Every circuit's return or ground wire has to land somewhere. This conductor offers 32 landings for 14 to 4 AWG wire, copper or aluminium, and passes up to 200 A to a lug at one end. The same part serves both sides of the panel, so we need 120,000 a year.

Along its length, from the axis of an M6 screw that holds a 24 mm wide copper tie bar on top: plastic base screws, 4.2 mm, at 27 and 435; an M6 bonding screw passing through to the box at 413; the M6 bolt of the lug at 463. The lug is 24 mm long and will be grooved to fit over the part.

Wires come in from the side and are clamped by M6 screws worked from the front. The edge of an earthed rail runs 20 mm from the part's centreline; keep 12.7 mm from it. The base may shrink a little, so its screws need play.

There is space here for section, so aluminium does the job more cheaply than copper. A 12 × 20 mm extruded 6101-T6 bar is sawn to 487 mm, drilled and tapped in a jig, and tinned so that copper wires don't corrode it.

The 12 mm width leaves 3 mm of wall beside each M6 thread and 14 mm to the rail. The 32 cross holes are 6.5 mm, for 4 AWG, at 11 mm pitch. That leaves 4.5 mm between them and fits all of them between the first base screw and the bonding screw. They sit low, centred 8.5 mm up, which gives the clamping screws 8.2 mm of thread above the wire.

The weakest section is at the bonding hole: (12 − 7.5) × 20 = 90 mm², so 200 A gives 2.2 A/mm². That hole is 7.5 mm and the base screws' holes 5.5, to allow for the base's shrinkage.

CAD program (CadQuery, mm):

```python
"""Neutral bar: y runs along it, with the tie bar's screw at y = 85; z is up from its underside."""

import cadquery as cq

PITCH, ROW_1 = 25.4, 126  # one-inch plug-in breakers
ROWS = [ROW_1 + i * PITCH for i in range(16)]
BAR_W = 12
BAR_H = 20
WIRE_D = 6.5
WIRE_Z = 8.5
TIE_Y, BAR_SCREW_YS, BOND_Y, BAR_LUG_Y = 85, (112, 520), 498, 548
BAR_HOLE, BOND_HOLE = 5.5, 7.5  # the holes leave room for the base's shrinkage
TERMINAL_YS = [130 + 11 * i for i in range(2 * len(ROWS))]
STRAP_W = 24
LUG_L = 24

bar_start = TIE_Y - STRAP_W / 2
bar_end = BAR_LUG_Y + LUG_L / 2

wires = (
    cq.Workplane("YZ")
    .pushPoints([(y, WIRE_Z) for y in TERMINAL_YS])
    .circle(WIRE_D / 2)
    .extrude(BAR_W, both=True)
)

bar = (
    cq.Workplane("XY", origin=(0, bar_start, 0))
    .box(BAR_W, bar_end - bar_start, BAR_H, centered=(True, False, False))
    .cut(wires)
    .faces(">Z")
    .workplane(origin=(0, 0, BAR_H))
    .pushPoints([(0, y) for y in TERMINAL_YS])
    .hole(6, BAR_H - WIRE_Z)
)
for d, ys in ((6, [TIE_Y]), (BAR_HOLE, BAR_SCREW_YS), (BOND_HOLE, [BOND_Y]), (6.6, [BAR_LUG_Y])):
    bar = (
        bar.faces(">Z")
        .workplane(origin=(0, 0, BAR_H))
        .pushPoints([(0, y) for y in ys])
        .hole(d)
    )

result = bar
```
